Between a dispensing head and its nozzle, this part sets the nozzle's position and lets a camera look down beside it. Measure x and y (rearward) from the head's axis, z down from the upper joint.

- Upper joint: a flat plate; M3 screws come down at x ±14.5, y −8 and 6, with 3 mm dowels at x ±14.5, y −1.
- Lower joint at z 76: a tip plate 35 wide, from y −17 to 2. Its M3 screws come up at (±12.5, −9); 3 mm dowels at (±6.5, −13.5).
- A lens slide moves between z 0.5 and 12.5. It fills x ±10.3, y −13 to 9. Its lens, with a 6 mm flange, sits at (−6, −6) and looks down.
- A 5 mm feed tube runs ahead, centred at y −24.5.
- Crash load: 750 N sideways, at z 93.
- No stray light at the lens. 50 needed yearly.

The nozzle is only as true as the two joints, so both are faces of one block, milled from 6061 bar and anodised black against stray light.

At the top the block is 35 x 30 mm. A chamber 22 x 24 mm and 13 mm deep gives the lens slide 0.7 mm at its sides, 1 mm front and back, and 0.5 mm below. The walls at the sides are 6.5 mm and take the M3 threads and pressed dowels.

From the chamber a 6.6 mm bore leads straight down. It clears the lens's 6 mm flange and works as a light baffle.

The front face stays upright at y −17, 5 mm behind the feed tube. The back slopes in over the lower 50 mm, to the tip plate's depth of 19 mm.

The crash load bends the hollow upper section with 750 x 93 = 70 N m. Over a section modulus of 4,450 mm³, less the six 3 mm holes in the side walls, this is 16 MPa.

CAD program (FreeCAD, mm):

```python
"""Nose. Here z points up, and the upper joint lies at z -128."""

import FreeCAD as App
import Part
from FreeCAD import Vector
from math import radians, tan

UP = Vector(0, 0, 1)
DOWN = Vector(0, 0, -1)
BOTH = (-1, 1)
PITCH = {2: 0.4, 3: 0.5, 4: 0.7, 5: 0.8, 6: 1, 8: 1.25, 14: 1.5, 16: 2}  # M14 is a fine thread
TAP_DRILL = {2: 1.6, 3: 2.5, 4: 3.3, 5: 4.2, 6: 5, 8: 6.8, 14: 12.5, 16: 14}
DRILL_POINT, LEAD_IN = 140, 0.3
PIN_PRESS = {3: 2.98, 6: 5.97}
NOSE_W, NOSE_Y, NOSE_Z, NOSE_KNEE, NOSE_TIP_Y = 35, (-17, 13), (-204, -128), -154, 2
NOSE_BOLTS, NOSE_PINS = [(i * 14.5, y) for i in BOTH for y in (-8, 6)], [(i * 14.5, -1) for i in BOTH]
TIP_BOLTS = [(-12.5, -9), (12.5, -9)]
TIP_PINS = [(-6.5, -13.5), (6.5, -13.5)]
OPTIC = (-6, -6)
LENS_Z = (-138.5, -130.5)
LENS_TRAVEL = 2


def at_z(z, spots):
    return [Vector(x, y, z) for x, y in spots]


def sink(body, spots, way, *profile):
    """Cuts one hole at each spot; way points out of the face, and the profile is (diameter, depth)."""
    for spot in spots:
        parts = []
        for (d1, top), (d2, bottom) in zip(profile, profile[1:]):
            if bottom == top:
                continue
            start = spot - way * top
            if d1 == d2:
                parts.append(Part.makeCylinder(d1 / 2, bottom - top, start, -way))
            else:
                parts.append(Part.makeCone(d1 / 2, d2 / 2, bottom - top, start, -way))
        body = body.cut(parts[0].multiFuse(parts[1:]))
    return body


def point(d, depth):
    return (d, depth), (0, depth + d / 2 / tan(radians(DRILL_POINT / 2)))


def tapped(body, spots, way, m, depth):
    runout = [(TAP_DRILL[m], depth), *point(TAP_DRILL[m], depth + 2 * PITCH[m])]
    return sink(body, spots, way, (m, 0), (m, depth), *runout)


def reamed(body, spots, way, d, depth):
    pilot = round(d - 0.2, 1)
    runout = [(pilot, depth), *point(pilot, depth + 1)]
    return sink(body, spots, way, (d + 2 * LEAD_IN, 0), (d, LEAD_IN), (d, depth), *runout)


(y0, y1), (z0, z1), floor = NOSE_Y, NOSE_Z, LENS_Z[0] - LENS_TRAVEL - 0.5
corners = [(y0, z0), (NOSE_TIP_Y, z0), (y1, NOSE_KNEE), (y1, z1), (y0, z1), (y0, z0)]
profile = Part.makePolygon([Vector(-NOSE_W / 2, y, z) for y, z in corners])
nose = Part.Face(profile).extrude(Vector(NOSE_W, 0, 0))
knee = [e for e in nose.Edges if e.CenterOfMass.distanceToPoint(Vector(0, y1, NOSE_KNEE)) < 0.01]
nose = nose.makeFillet(20, knee)

# lens chamber
chamber = Part.makeBox(22, 24, z1 - floor, Vector(-11, -14, floor))
upright = [e for e in chamber.Edges if e.BoundBox.ZLength > 1]
nose = nose.cut(chamber.makeFillet(3.5, upright))

nose = nose.cut(Part.makeCylinder(6.6 / 2, floor - z0, Vector(*OPTIC, z0)))
nose = tapped(nose, at_z(z1, NOSE_BOLTS), UP, 3, 7.5)
nose = tapped(nose, at_z(z0, TIP_BOLTS), DOWN, 3, 7.5)
nose = reamed(nose, at_z(z1, NOSE_PINS), UP, PIN_PRESS[3], 8)
nose = reamed(nose, at_z(z0, TIP_PINS), DOWN, PIN_PRESS[3], 5)

result = nose
Part.show(result)
```
